Two arms of a tipping cassette nest are tied together by this plate, which also carries the guides for the cassette. Datum: midplane and hinge line, with y toward the door. The arms' top faces reach out to x = ±124; they offer vented M4 screws from below at (±117, -37) and (±117, -58) and 2.5 mm dowels with a vent flat at (±119, -20) and (±119, -76). Two guide brackets stand on top, each held by vented M4 screws at x = ±98.5, y = -20 and -33. A hand on the open nest loads each bracket with about 13 N m, tipping it toward the door. Closed, the nest lands with the plate's underside on two 5.5 mm screw heads at (±110, -83.5). Fixed parts begin at y = -88, a tray's lugs at y = -6.5. Vacuum service; 150 a year.

The threads set the thickness. Screws come in from both faces, and a blind M4 thread with 6.7 mm of use needs almost 9 mm with the tap's lead and the drill. At 11 mm, 2 mm of metal remains below, or 1 mm under the drill's point, so the top stays closed over the arms and the underside closed under the brackets.

I mill it from 6061-T6 plate, 248 x 77 mm, about 0.57 kg. It runs from y = -10 to -87, which covers both landing screws fully and stays 1 mm off the fixed parts.

A tipping bracket pivots on the plate's door-side edge, where the 0.5 mm chamfer begins, 9.5 and 22.5 mm from its screws. The further one pulls 13 000 × 22.5 / (9.5² + 22.5²) = 490 N, which the M4 thread takes easily.

The four dowel holes are reamed 2.52 mm and not to a press fit. They square the arms, yet the plate still drops on when the dowels' spacing is slightly off.

The part in build123d (millimetres):

```python
"""Cross plate. Its top is at z = 0, 76 mm above the hinge line."""

from math import radians, tan
from build123d import *

Z = Vector(0, 0, 1)
FROM_FOOT = (Align.CENTER, Align.CENTER, Align.MIN)
PITCH = {3: 0.5, 4: 0.7, 5: 0.8, 6: 1}
EDGE = 0.5
DOWEL_D, DOWEL_L = 2.5, 8  # the short locating dowels lie half in each piece
DOWEL_DEPTH = DOWEL_L / 2 + 1
DOWEL_SLIP = DOWEL_D + 0.02  # a hole that takes up the pitch error of a pair of dowels
CHEEK_OUT = 124
CHEEK_BACK = -10
CHEEK_FRONT = -87
CHEEK_SCREWS = [(117, -37), (117, -58)]
CHEEK_DOWELS = [(119, -20), (119, -76)]  # they square the cheeks to the cross plate
CROSS_T = 11
FOOT_SCREWS = [(98.5, -20), (98.5, -33)]


def outline(corners, mode=Mode.ADD):
    """Adds a polygon to the sketch, rounded at the corners that have a radius."""
    with BuildSketch() as shape:
        area = sum(a[0] * b[1] - a[1] * b[0] for a, b in zip(corners, corners[1:] + corners[:1]))
        Polygon(*[c[:2] for c in corners[::1 if area > 0 else -1]], align=None)
        for u, v, radius in (c for c in corners if len(c) == 3):
            fillet(shape.vertices().sort_by_distance((u, v))[0], radius)
    add(shape.sketch, mode=mode)


def both(half):
    return half + [(-u, *rest) for u, *rest in reversed(half)]


def holes(mouths, way, d, depth, sink=0):
    """Holes that run from their mouths along way, countersunk to the diameter sink."""
    with Locations(*[Plane(mouth, z_dir=way) for mouth in mouths]):
        Cylinder(d / 2, depth, align=FROM_FOOT, mode=Mode.SUBTRACT)
        if sink:
            Cone(sink / 2, d / 2, (sink - d) / 2, align=FROM_FOOT, mode=Mode.SUBTRACT)


def drill_points(floors, way, d, angle=118):
    with Locations(*[Plane(floor, z_dir=way) for floor in floors]):
        Cone(d / 2, 0, d / 2 / tan(radians(angle / 2)), align=FROM_FOOT, mode=Mode.SUBTRACT)


def tapped(mouths, way, d, screw_depth, point=False):
    """Blind threads, with room for the tap's lead and the drill beyond it."""
    drill, depth = d - PITCH[d], screw_depth + 3.2 * PITCH[d]
    holes(mouths, way, d, screw_depth + 1.6 * PITCH[d])
    holes(mouths, way, drill, depth)
    if point:
        drill_points([Vector(mouth) + way * depth for mouth in mouths], way, drill)


with BuildPart() as plate:
    with BuildSketch():
        outline(both([(CHEEK_OUT, CHEEK_BACK, 1), (CHEEK_OUT, CHEEK_FRONT, 1)]))
    extrude(amount=-CROSS_T)
    chamfer(plate.edges().group_by(Axis.Z)[-1], EDGE)
    tapped(both(FOOT_SCREWS), -Z, 4, 6.7)
    tapped([(x, y, -CROSS_T) for x, y in both(CHEEK_SCREWS)], Z, 4, 6.5)
    holes([(x, y, -CROSS_T) for x, y in both(CHEEK_DOWELS)], Z, DOWEL_SLIP, DOWEL_DEPTH)

result = plate.part
```
